- The body of a ball-screw ram that swings between two mast plates 112 apart.
- Datum: where the swing axis crosses the screw's axis. z runs along the screw toward the load.
- Swing pins: 12, in bushes 16 outside and 12 deep, one at each side.
- Screw bearing: 12 × 32 × 15.9, from z = −11 to 4.9, put in from below and kept by a plate with four M4 screws on a 43 circle.
- Gear: 94 across, z = −26 to −16, with a nut down to −34.
- Motor: axis 54 aside, 60 flange seated at z = −3, spigot 50 × 3, four M4 on a 70 circle. Its 18 pinion meshes with the gear.
- Guide tube: 34 spigot with its foot at z = 10.
- Governor under the motor: a 28 spigot that centres 3 deep in the case, and two M4, 68 apart, all through a 2 mm lid at z = −37.
- Pull: 4 kN, 6 at peak, toward +z. Push: 2 kN. Packed with grease.
- 40 a year.

One block should hold the screw, motor and swing pins in line, so I mill it from 6061 in five set-ups. A cast body would need a pattern and the same bores.

The bearing goes in from below against a shoulder, so the pull presses it into solid metal and the retaining plate takes only the smaller push. At 6 kN the ring between 26 and 32 sees 22 MPa. The swing axis passes through the bearing's own length, which keeps the case short.

The gear room is 97 across and open below for the lid. The case is 104 wide, which leaves 3.5 of wall round the gear and 4 to each mast plate. It narrows to 66 at the motor's end.

The top is stepped down to z = −3 for the motor's flange. Round the screw it rises as a 46 boss, which gives the guide tube a seat 12 deep and a set screw.

The model, in FreeCAD:

```python
"""Gear case."""

import math
import FreeCAD as App
import Part
from FreeCAD import Vector

HANDS = (-1, 1)
MODULE = 1
PINION = 16
GEAR = 92
MOTOR_X = -MODULE * (PINION + GEAR) / 2
CASE_HALF, CASE_BOTTOM, CASE_ROOM, MOTOR_Z, CASE_TOP, CASE_BOSS = 52, -37, -11, -3, 12, 22
THRUST_W = 15.9
GUIDE_FOOT = 10
GUIDE_BOSS = 46
GUIDE_SPIGOT = 34
PASSAGE = 18
LID_SCREWS = [(x, hand * y) for x, y in ((42, 42), (-80, 24)) for hand in HANDS]
GOVERNOR_PITCH = 68
GOVERNOR_SPIGOT = 28


def polar(r, degrees, centre=(0, 0)):
    return (centre[0] + r * math.cos(math.radians(degrees)), centre[1] + r * math.sin(math.radians(degrees)))


def ring_of(count, r, first=0, centre=(0, 0)):
    return [polar(r, first + 360 * k / count, centre) for k in range(count)]


UP = Vector(0, 0, 1)
DOWN = Vector(0, 0, -1)
PITCH = {3: 0.5, 4: 0.7, 5: 0.8, 6: 1, 8: 1.25, 10: 1.5, 12: 1.75}


def holes(places, d, depth, way=UP):
    """Plain holes; way looks out of the hole."""
    return [Part.makeCylinder(d / 2, depth, p, -way) for p in places]


def seats(places, d, depth, way=UP, chamfer=0.5):
    """Reamed or bored, with a lead-in."""
    lead_ins = [Part.makeCone(d / 2 + chamfer, d / 2, chamfer, p, -way) for p in places]
    return lead_ins + holes([p - way * chamfer for p in places], d, depth - chamfer, way)


def tapped(places, d, depth, way=UP):
    """A blind thread, drilled three pitches deeper."""
    return holes(places, d, depth, way) + holes(places, d - PITCH[d], depth + 3 * PITCH[d], way)


CASE_PLAN = [(CASE_HALF, -CASE_HALF, 12), (CASE_HALF, CASE_HALF, 12), (-38, CASE_HALF, 20), (MOTOR_X - 34, 33, 8), (MOTOR_X - 34, -33, 8), (-38, -CASE_HALF, 20)]
MOTOR_SCREWS = ring_of(4, 35, 45, (MOTOR_X, 0))  # 60 mm servo flange: spigot 50, four holes on 70
RETAINER_SCREWS = ring_of(4, 21.5, 45)
GOVERNOR_SCREWS = ring_of(2, GOVERNOR_PITCH / 2, 90, (MOTOR_X, 0))


def gear_room():
    depth = CASE_ROOM - CASE_BOTTOM
    room = Part.makeCylinder(MODULE * GEAR / 2 + 2.5, depth, Vector(0, 0, CASE_BOTTOM))
    governor = Part.makeCylinder(GOVERNOR_SPIGOT / 2, depth, Vector(MOTOR_X, 0, CASE_BOTTOM))
    return room.fuse(governor).removeSplitter()


corners = [Vector(x, y, CASE_BOTTOM) for x, y, radius in CASE_PLAN]
case = Part.Face(Part.makePolygon(corners + corners[:1])).extrude(Vector(0, 0, CASE_TOP - CASE_BOTTOM))
for x, y, radius in CASE_PLAN:
    middle = Vector(x, y, (CASE_BOTTOM + CASE_TOP) / 2)
    case = case.makeFillet(radius, [e for e in case.Edges if e.CenterOfMass.distanceToPoint(middle) < 0.01])

case = case.cut(Part.makeBox(74.5, 2 * CASE_HALF + 20, 30, Vector(MOTOR_X - 44, -CASE_HALF - 10, MOTOR_Z)))
case = case.fuse(Part.makeCylinder(GUIDE_BOSS / 2, CASE_BOSS - CASE_TOP, Vector(0, 0, CASE_TOP))).removeSplitter()
case = case.cut(gear_room())
case = case.cut(seats([Vector(0, 0, CASE_ROOM)], 32, THRUST_W, DOWN))
case = case.cut(holes([Vector(0, 0, CASE_ROOM)], 26, THRUST_W + 1, DOWN))
case = case.cut(holes([Vector(0, 0, CASE_BOSS)], PASSAGE, 30))
case = case.cut(seats([Vector(0, 0, CASE_BOSS)], GUIDE_SPIGOT, CASE_BOSS - GUIDE_FOOT))
case = case.cut(seats([Vector(MOTOR_X, 0, MOTOR_Z)], 50, 3.2))
case = case.cut(holes([Vector(MOTOR_X, 0, MOTOR_Z)], 22, 10))
case = case.cut(tapped([Vector(x, y, MOTOR_Z) for x, y in MOTOR_SCREWS], 4, 10))
case = case.cut(tapped([Vector(x, y, CASE_BOTTOM) for x, y in LID_SCREWS + GOVERNOR_SCREWS], 4, 10, DOWN))
case = case.cut(tapped([Vector(x, y, CASE_ROOM) for x, y in RETAINER_SCREWS], 4, 10, DOWN))
for hand in HANDS:
    case = case.cut(seats([Vector(0, hand * CASE_HALF, 0)], 16, 13, Vector(0, hand, 0)))
case = case.cut(holes([Vector(24, 0, CASE_BOSS - 5)], 4, 9, Vector(1, 0, 0)))  # M4

result = case.removeSplitter()
Part.show(result)
```
